Twelve sprung cylinders, 8.85 mm across at 9 mm pitch, slide in this frame at the foot of a pipette's head; heights are from the cone ends, x and y from the head's centre. Their ears rest at height 21.5, each pressed down with 5.6 N by a spring under plates that are screwed on at height 35, at x ±18, y ±5.6. Two 2.5 mm guide rods stand at x 0, y ±5.25, and sleeves about 4 mm across come down them to 25.3; four 3 mm ejector rods pass at x ±36, y ±5.1, to a 110.4 x 16.4 mm bar that rises from below to stop at 19.9. The housing above is 114 x 20 mm with 1.6 mm walls and is held by screws from behind at x ±18, height 25.5. All six screws are thread-forming, 2.2 x 6.5 mm. Ethanol vapour is present, and 3,000 are made a year.

The frame carries 67 N of spring force on a thin floor full of holes, so it is moulded in glass-filled PBT.

The floor is 1.6 mm thick. At this pitch no web fits between the cylinders, so their 8.98 mm guides run together into one scalloped slot. The ears rest on the points left between the scallops. Below, a band continues the housing's outline and surrounds the bar, with about 0.4 mm round it.

Two walls, 1.4 mm thick at the foot, rise inside the housing to height 35 and locate it front to back. Lengthwise they stop 2.9 mm short of its end walls, and its screws set it. Bosses beside them take the plate screws and the housing's screws. The walls are cut away for 5.2 mm at the centre to let the sleeves come down.

The guide rods press 4.1 mm deep into holes 0.02 mm undersize. Only the two holes for the housing's screws need side pins in the tool.

The model, in CadQuery:

```python
"""Guide rack."""

import math
import cadquery as cq

DRAFT = 0.6
PILOT_D = 1.8
BOSS_D = 4.6
CHANNELS, PITCH = 12, 9
CHANNEL_X = [PITCH * (k - (CHANNELS - 1) / 2) for k in range(CHANNELS)]
HEAD_W = 114
HEAD_T = 20
HEAD_R = 4.5
HEAD_WALL = 1.6
BAND_Z = 12.8
HEAD_Z = 21.5
NOOK_Y = 5.1  # springs and rods stand in the nooks between the barrels
PLATE_Z = 35
RODS = [(x * PITCH, y * NOOK_Y) for x in (-4, 4) for y in (-1, 1)]
ROD_D = 3
PLATE_SCREWS = [(x * PITCH, y * 5.6) for x in (-2, 2) for y in (-1, 1)]
HEAD_SCREWS = [(x * PITCH, 25.5) for x in (-2, 2)]
GUIDES = [(0, side * 5.25) for side in (-1, 1)]  # two ground rods that the sleeves run on
GUIDE_D = 2.5
GUIDE_Z = 20.9
GUIDE_GRIP = 0.02
SOCKET_TOP = 25
SLEEVE_ROOM = 5.2


def level(z):
    return cq.Workplane("XY", origin=(0, 0, z))


def pillar(x, y, d, z0, z1, draft=DRAFT):
    """A round pillar along z, d across at z0 and widening toward z1."""
    length = abs(z1 - z0)
    return cq.Solid.makeCone(
        d / 2,
        d / 2 + length * math.tan(math.radians(draft)),
        length,
        cq.Vector(x, y, z0),
        cq.Vector(0, 0, z1 - z0),
    )


def head_prism(inset, z0, z1, taper=DRAFT):
    """The head's outline, inset all round at z0 and narrowing toward z1."""
    outline = (
        cq.Sketch()
        .rect(HEAD_W - 2 * inset, HEAD_T - 2 * inset)
        .vertices()
        .fillet(HEAD_R - inset)
    )
    return level(z0).placeSketch(outline).extrude(z1 - z0, taper=taper)


def barrel_slot():
    """Twelve guides for the barrels, run together: at this pitch no web fits between them."""
    return (
        level(HEAD_Z)
        .pushPoints([(x, 0) for x in CHANNEL_X])
        .circle(PITCH / 2 - 0.01)
        .extrude(-HEAD_WALL)
        .union(level(HEAD_Z).rect(CHANNEL_X[-1] - CHANNEL_X[0], 4.6).extrude(-HEAD_WALL))
    )


rack = head_prism(0, HEAD_Z, BAND_Z).faces("<Z").edges().fillet(0.4)
rack = rack.cut(head_prism(HEAD_WALL - 0.2, BAND_Z, HEAD_Z - HEAD_WALL))

# walls that enter the housing
walls = (
    level(HEAD_Z)
    .pushPoints([(0, side * (HEAD_T / 2 - HEAD_WALL - 0.1 - 0.7)) for side in (-1, 1)])
    .rect(HEAD_W - 2 * HEAD_R, 1.4)
    .extrude(PLATE_Z - HEAD_Z, taper=DRAFT)
)
rack = rack.union(walls)
rack = rack.cut(level(SOCKET_TOP).rect(SLEEVE_ROOM, 2 * HEAD_T).extrude(PLATE_Z - SOCKET_TOP))

for x, y in PLATE_SCREWS:
    rack = rack.union(cq.Workplane(obj=pillar(x, y, BOSS_D - 0.4, PLATE_Z, HEAD_Z)))
for x, y in GUIDES:
    rack = rack.union(cq.Workplane(obj=pillar(x, y, BOSS_D, SOCKET_TOP, HEAD_Z)))

rack = rack.cut(
    level(GUIDE_Z).pushPoints(GUIDES).circle((GUIDE_D - GUIDE_GRIP) / 2).extrude(SOCKET_TOP - GUIDE_Z)
)
rack = rack.cut(barrel_slot())
rack = rack.cut(level(HEAD_Z).pushPoints(RODS).circle(ROD_D / 2 + 0.1).extrude(-HEAD_WALL))
rack = rack.cut(level(PLATE_Z).pushPoints(PLATE_SCREWS).circle(PILOT_D / 2).extrude(-5.5))
rack = rack.cut(
    cq.Workplane("XZ", origin=(0, 3, 0))
    .pushPoints(HEAD_SCREWS)
    .circle(PILOT_D / 2)
    .extrude(-(HEAD_T / 2 - 3))
)

result = rack
```
